This outer link of a SCARA robot, 1,500 a year, carries 60 N on its lift shaft; from the shaft's axis, with the cover's seam at z 0 and J2 at y 275, the J2 reducer seats from below at z −45 (Ø74 body, Ø95 flange, twelve M3 on 84), its motor at z 0 (Ø50 pilot, four M5 on 70), and the spline nut from below at z −39 (Ø48 body, six M4 on 56). M4 screws at z 0 hold the upper nut's bracket (±39.5, ±18; Ø4 dowels ±42.5, 10), the cover (±49, 41; ±47, 306) and panel stays (±48.5, 264 and 286; ±29, 137.5); others hold belt-drive plates at x ±32, 12 mm either side of y 84.6 and 169.1 (z 14) and 215.7 (z −8). Also at z 0, an M4 at (−50, 240) takes the arm's earth lead and an M5 at (53, 216) the tie of the cable harness. M3 at (±32, 26) hold the nut's cover, and a Ø15 peg 63 mm from J2, top at z −43, stops the swing at ±151°.

So many seats at different heights suit a cast tray: A356, gravity die cast, with a 5 mm floor and walls and 4° of draft on its sides. Milling it from solid would waste most of the block.

The plates and the front stay stand on 14 round posts, which are more than twice as thick as the floor and would freeze after it. A rib 10 mm wide and 10 high joins each row at the roots and leads to a pad for a casting riser, so the posts are fed while they freeze.

The spline nut's bore and the bracket's dowel holes are cut in one set-up, because both nuts run on one shaft. The two J2 bores share the other.

Below the floor a skirt surrounds the reducer. It carries a lug whose two flanks meet the peg at ±151° and overlap it by 8 mm in height.

The model, in FreeCAD:

```python
"""Second arm."""

import math
import FreeCAD as App
import Part
from FreeCAD import Vector

ARM_2 = 275
J2_SWING = 151
WALL, STOCK, DRAFT = 5, 1.5, 2  # die castings: wall, machining stock, draft angle
PITCH = {3: 0.5, 4: 0.7, 5: 0.8, 6: 1, 8: 1.25, 12: 1, 20: 1.5, 25: 1.5, 32: 1.5}
DEPTH, RUN_OUT = {3: 9, 4: 12, 5: 11, 6: 13, 8: 18}, 3  # of blind threads, which are drilled deeper by the run-out
PIN_D = 4
PIN_HOLE = 9
REDUCER_2 = {"pcd": 84, "screw": 3, "body": 74, "out_z": 19}
MOTOR_2 = {"side": 60, "pilot": 50, "pcd": 70, "screw": 5, "n": 4}
REDUCER_SCREWS = 12
ARM_Z = 195
SEAT_2 = 44
PEG_R = 63
PEG_D = 15
SEAM_Z = 303
HALF_W, WIDEST_Y, SIDE_R = 65, 166, 1080
NOSE_X, NOSE_Y, CHEEK_Y, HIP_Y, TAIL = 23, -51, -29, 316, (22, 332)
TRAY_H, TRAY_FRONT_H, TRAY_STEP_Y, TRAY_DRAFT = 36, 39, 62, 4
SKIRT_D, SKIRT_Z, LUG_R, FIN_R, FIN_ANGLE = 102, -51, 70, 54.5, 46
J2_SEAT = ARM_Z + SEAT_2 + REDUCER_2["out_z"] - SEAM_Z
J2_RECESS, J2_BORE_Z, TOWER_D, NUT_BOSS_D, NUT_BOSS_Z, POST_D = 96, -18, 86, 68, -27, 11
FEED_W, FEED_Z, FEED_R, FEED_PAD_D, FEED_PAD = 10, -21, 3, 21, (38, 117)  # a feed rib along each row of posts, and the pad for its casting riser
ARM_EARTH = (-50, 240)
ARM_TIE = (53, 216)
STAY_HOLES = (48.5, 29)
FRONT_STAY_Y = 89


def pairs(*points):
    return [(s * x, y) for x, y in points for s in (1, -1)]


COVER_SCREWS = pairs((49, 41), (47, 306))
STAY_SCREWS = pairs((STAY_HOLES[0], ARM_2 - 11), (STAY_HOLES[0], ARM_2 + 11))
FRONT_STAY_SCREWS = pairs((STAY_HOLES[1], FRONT_STAY_Y + STAY_HOLES[0]))
BRACKET_SCREWS, BRACKET_PINS = pairs((39.5, -18), (39.5, 18)), pairs((42.5, 10))
NUT_COVER_SCREWS = pairs((32, 26))
NUT_BODY = 48
NUT_PCD = 56
BELT_PITCH = 3
LIFT, TWIST, PRIMARY = (48, 24, 149), (72, 18, 104), (48, 16, 120)  # teeth of pulleys and belt
PLATE_SLOTS = pairs((32, -12), (32, 12))
TALL_POST = 14
LOW_POST = -8


def tan(angle):
    return math.tan(math.radians(angle))


def polar(r, angle):
    return r * math.cos(math.radians(angle)), r * math.sin(math.radians(angle))


def circle_of(pcd, n, start=0):
    return [polar(pcd / 2, start + k * 360 / n) for k in range(n)]


NUT_SCREWS = circle_of(NUT_PCD, 6)


def reducer_holes(r):
    return circle_of(r["pcd"], REDUCER_SCREWS)


def motor_holes(m):
    return circle_of(m["pcd"], m["n"], 45)


def moved(points, dx, dy):
    return [(x + dx, y + dy) for x, y in points]


def turned(*profile):
    """A solid of revolution about z through (r, z) corners."""
    corners = [Vector(r, 0, z) for r, z in profile]
    return Part.Face(Part.makePolygon(corners + corners[:1])).revolve(Vector(0, 0, 0), Vector(0, 0, 1), 360)


def boss(d, tip, root, angle=DRAFT, radius=0):
    """A round boss or cored hole, d across at height tip, that widens by its draft toward root."""
    body = turned((0, tip), (d / 2, tip), (d / 2 + abs(root - tip) * tan(angle), root), (0, root))
    if radius:
        body = body.makeFillet(radius, [e for e in body.Edges if abs(e.CenterOfMass.z - tip) < 0.001])
    return body


def normals(corners):
    """The angles at which the sides of a counterclockwise polygon face, each side from its corner to the next."""
    ends = corners[1:] + corners[:1]
    return [math.degrees(math.atan2(y1 - y0, x1 - x0)) - 90 for (x0, y0), (x1, y1) in zip(corners, ends)]


def shrunk(corners, d):
    """The convex polygon with its sides moved in by d."""
    facing, points = normals(corners), []
    for k, (x, y) in enumerate(corners):
        half = (facing[k] - facing[k - 1]) % 360 / 2
        dx, dy = polar(d / math.cos(math.radians(half)), facing[k - 1] + half)
        points.append((x - dx, y - dy))
    return points


def rounded(corners, r, z):
    """The outline at height z that runs round the convex polygon at distance r."""
    facing, edges = normals(corners), []

    def point(k, angle):
        dx, dy = polar(r, angle)
        return Vector(corners[k][0] + dx, corners[k][1] + dy, z)

    for k in range(len(corners)):
        before, after = facing[k - 1], facing[k]
        middle = before + (after - before) % 360 / 2
        edges.append(Part.Arc(point(k, before), point(k, middle), point(k, after)).toShape())
        edges.append(Part.LineSegment(point(k, after), point((k + 1) % len(corners), after)).toShape())
    return Part.Wire(edges)


def drafted(corners, start, end, angle=DRAFT, inset=0, radius=0):
    """The polygon, drawn from height start to end with its sides leaning in."""
    lean = abs(end - start) * tan(angle)
    if radius:
        core = shrunk(corners, inset + radius)
        return Part.makeLoft([rounded(core, radius, start), rounded(core, radius - lean, end)], True, True)
    first = [Vector(x, y, start) for x, y in shrunk(corners, inset)]
    last = [Vector(x, y, end) for x, y in shrunk(corners, inset + lean)]
    sides = [[first[k - 1], first[k], last[k], last[k - 1]] for k in range(len(corners))]
    faces = [Part.Face(Part.makePolygon(f + f[:1])) for f in [first, last] + sides]
    return Part.Solid(Part.Shell(faces))


def pad(w, y0, y1):
    return [(-w / 2, y0), (w / 2, y0), (w / 2, y1), (-w / 2, y1)]


def holes(points, z, d, depth):
    return [Part.makeCylinder(d / 2, depth, Vector(x, y, z - depth)) for x, y in points]


def blind_threads(points, z, d, upward=False):
    core, depth = (d - PITCH[d]) / 2, DEPTH[d]
    floor = -depth - RUN_OUT
    hole = turned((0, 0), (d / 2, 0), (d / 2, -depth), (core, -depth), (core, floor), (0, floor - core * tan(20)))
    if upward:
        hole = hole.rotated(Vector(0, 0, 0), Vector(0, 1, 0), 180)
    return [hole.translated(Vector(x, y, z)) for x, y in points]


def flank(y):
    return HALF_W - SIDE_R + math.sqrt(SIDE_R**2 - (y - WIDEST_Y) ** 2), y


def head(start, end, inset=0):
    """The arm's plan as a drafted block: straight nose and tail between two wide round flanks."""
    cheek, hip = flank(CHEEK_Y), flank(HIP_Y)
    right = [
        (NOSE_X, NOSE_Y),
        (2 * cheek[0] - NOSE_X, 2 * cheek[1] - NOSE_Y),
        (2 * hip[0] - TAIL[0], 2 * hip[1] - TAIL[1]),
        TAIL,
    ]
    body = drafted(right + [(-x, y) for x, y in reversed(right)], start, end, TRAY_DRAFT, inset)
    end_r = SIDE_R - inset - abs(end - start) * tan(TRAY_DRAFT)
    side = boss(2 * end_r, end, start, TRAY_DRAFT).rotated(Vector(0, 0, 0), Vector(0, 0, 1), 90)
    for s in (1, -1):
        body = body.common(side.translated(Vector(s * (HALF_W - SIDE_R), WIDEST_Y, 0)))
    return body


def pitch_radius(teeth):
    return teeth * BELT_PITCH / (2 * math.pi)


def centres(drive):
    """The distance between the pulleys that takes up the belt."""
    big, small, belt = drive
    run = (belt - (big + small) / 2) * BELT_PITCH
    return (run + math.sqrt(run**2 - 8 * (pitch_radius(big) - pitch_radius(small)) ** 2)) / 4


LIFT_Y, COUNTER_Y, TWIST_Y = centres(LIFT), centres(TWIST), centres(TWIST) + centres(PRIMARY)
TALL_POSTS, LOW_POSTS = moved(PLATE_SLOTS, 0, LIFT_Y) + moved(PLATE_SLOTS, 0, COUNTER_Y), moved(PLATE_SLOTS, 0, TWIST_Y)
SEAM_SCREWS = COVER_SCREWS + STAY_SCREWS + BRACKET_SCREWS + [ARM_EARTH]


def feed_outline(z, inset=0):
    (_, first), (x, last) = min(TALL_POSTS), max(LOW_POSTS)
    px, py = FEED_PAD
    r, pad_r = FEED_W / 2 - inset, FEED_PAD_D / 2 - inset
    # from the pad's centre to those of the fillets between pad and rib
    reach = FEED_PAD_D / 2 + 2 * FEED_R
    dx = x + FEED_W / 2 + 2 * FEED_R - px
    dy = math.sqrt(reach**2 - dx**2)
    mx, my = polar(reach - pad_r, math.degrees(math.atan2(dy, dx)) / 2)  # to the middle of a fillet

    def point(x, y):
        return Vector(x, y, z)

    pad_start = point(px + pad_r * dx / reach, py - pad_r * dy / reach)
    pad_end = point(px + pad_r * dx / reach, py + pad_r * dy / reach)
    curves = [
        Part.LineSegment(point(x + r, first), point(x + r, py - dy)),
        Part.Arc(point(x + r, py - dy), point(px + dx - mx, py - dy + my), pad_start),
        Part.Arc(pad_start, point(px + pad_r, py), pad_end),
        Part.Arc(pad_end, point(px + dx - mx, py + dy - my), point(x + r, py + dy)),
        Part.LineSegment(point(x + r, py + dy), point(x + r, last)),
        Part.Arc(point(x + r, last), point(x, last + r), point(x - r, last)),
        Part.LineSegment(point(x - r, last), point(x - r, first)),
        Part.Arc(point(x - r, first), point(x, first - r), point(x + r, first)),
    ]
    return Part.Wire([c.toShape() for c in curves])


def feed_ribs():
    """They join the roots of the posts to the risers' pads, and feed the posts as these freeze."""
    floor = WALL - TRAY_H
    rib = Part.makeLoft([feed_outline(floor), feed_outline(FEED_Z, (FEED_Z - floor) * tan(DRAFT))], True, True)
    return [rib, rib.mirror(Vector(0, 0, 0), Vector(1, 0, 0))]


def lowest_face(body):
    return min(body.Faces, key=lambda f: f.CenterOfMass.z)


def second_arm_casting():
    floor, roof, j2 = WALL - TRAY_H, J2_BORE_Z + WALL + 1, Vector(0, ARM_2, 0)
    stop = 180 - J2_SWING - math.degrees(math.asin((PEG_D / 2 + 0.1) / PEG_R))
    origin, up = Vector(0, 0, 0), Vector(0, 0, 1)

    room = head(STOCK, floor, WALL)
    room = room.makeChamfer(2.5, lowest_face(room).Edges)
    for rib in feed_ribs():
        room = room.cut(rib)
    bottom = lowest_face(room)
    roots = [e for w in bottom.Wires if not w.isSame(bottom.OuterWire) for e in w.Edges]
    room = room.makeFillet(FEED_R, roots)

    lug_d, lug_h = POST_D + 1, STOCK + 1 - (floor - 1)
    lean = 2 * lug_h * tan(1)
    ends = [(0, 0), (20, 0)]
    lug = Part.makeLoft(
        [rounded(ends, lug_d / 2, floor - 1), rounded(ends, (lug_d - lean) / 2, floor - 1 + lug_h)], True, True
    )
    for x, y in SEAM_SCREWS + BRACKET_PINS + [ARM_TIE]:
        a = 45 if (x, y) in COVER_SCREWS[2:] else 0  # the rear lugs run into the corners
        room = room.cut(lug.rotated(origin, up, a if x > 0 else 180 - a).translated(Vector(x, y, 0)))
    for x, y in STAY_SCREWS[::2]:
        room = room.cut(drafted(pad(2 * x, y - 4, y + 4), floor - 1, roof - 2, 1))
    room = room.cut(boss(TOWER_D, roof, floor, radius=3).translated(j2))
    room = room.cut(boss(MOTOR_2["side"] + 4, STOCK, floor).translated(j2))
    room = room.cut(boss(NUT_BOSS_D, NUT_BOSS_Z, floor))
    for x, y in moved(motor_holes(MOTOR_2), 0, ARM_2):
        room = room.cut(boss(POST_D + 1, STOCK, floor).translated(Vector(x, y, 0)))

    step = [(TRAY_STEP_Y + 3, -TRAY_H), (TRAY_STEP_Y - 3, -TRAY_H - 6), (350, -TRAY_H - 6), (350, -TRAY_H)]
    step = [Vector(-HALF_W, y, z) for y, z in step]
    body = head(STOCK, -TRAY_FRONT_H - STOCK)
    body = body.cut(Part.Face(Part.makePolygon(step + step[:1])).extrude(Vector(2 * HALF_W, 0, 0)))
    body = body.fuse(boss(SKIRT_D, SKIRT_Z, -TRAY_H).translated(j2))
    stops = [(0, 0), polar(LUG_R, -90 - stop), (0, -LUG_R), polar(LUG_R, -90 + stop)]
    body = body.fuse(drafted(stops, -TRAY_H, SKIRT_Z, radius=3).translated(j2))
    fin = drafted(pad(6, 0, FIN_R), -TRAY_H, SKIRT_Z, radius=2)
    for a in (FIN_ANGLE, -FIN_ANGLE):
        body = body.fuse(fin.rotated(origin, up, 180 + a).translated(j2))
    body = body.removeSplitter().cut(room)
    for posts, z in ((TALL_POSTS, TALL_POST), (LOW_POSTS, LOW_POST), (FRONT_STAY_SCREWS, 0)):
        post = boss(POST_D, z + STOCK, floor, 1)
        for x, y in posts:
            body = body.fuse(post.translated(Vector(x, y, 0)))
    for d, tip in ((J2_RECESS - 2 * STOCK, J2_SEAT - STOCK), (REDUCER_2["body"] - 5, J2_BORE_Z - STOCK), (MOTOR_2["pilot"] - 5, -4)):
        body = body.cut(boss(d, tip, SKIRT_Z).translated(j2))
    return body.cut(boss(NUT_BODY - 4, NUT_BOSS_Z - 4, -TRAY_FRONT_H - STOCK))


p = second_arm_casting()
# the seam and all that lies level with it
p = p.cut(Part.makeBox(200, 800, 5, Vector(-100, -400, 0)).cut(holes(TALL_POSTS, 5, POST_D + 2, 5)))
p = p.cut(holes(TALL_POSTS, TALL_POST + 5, POST_D + 1, 5))
p = p.cut(holes(LOW_POSTS, LOW_POST + 5, POST_D + 1, 5))
p = p.cut(holes(BRACKET_PINS, 0, PIN_D, PIN_HOLE))
p = p.cut(holes([(0, 0)], -TRAY_FRONT_H, 200, 5))
p = p.cut(holes([(0, 0)], 0, NUT_BODY, TRAY_FRONT_H))
for d, z in ((J2_RECESS, J2_SEAT), (REDUCER_2["body"], J2_BORE_Z), (MOTOR_2["pilot"], 0)):
    p = p.cut(holes([(0, ARM_2)], z, d, 60))
p = p.cut(holes(NUT_SCREWS, NUT_BOSS_Z, 4, 20))
p = p.cut(holes(NUT_COVER_SCREWS, WALL - TRAY_H, 3, 20))
p = p.cut(blind_threads(moved(reducer_holes(REDUCER_2), 0, ARM_2), J2_SEAT, REDUCER_2["screw"], upward=True))
p = p.cut(blind_threads(moved(motor_holes(MOTOR_2), 0, ARM_2), 0, MOTOR_2["screw"]))
for points, z in ((SEAM_SCREWS + FRONT_STAY_SCREWS, 0), (TALL_POSTS, TALL_POST), (LOW_POSTS, LOW_POST)):
    p = p.cut(blind_threads(points, z, 4))
p = p.cut(blind_threads([ARM_TIE], 0, 5))

result = p.removeSplitter()
Part.show(result)
```
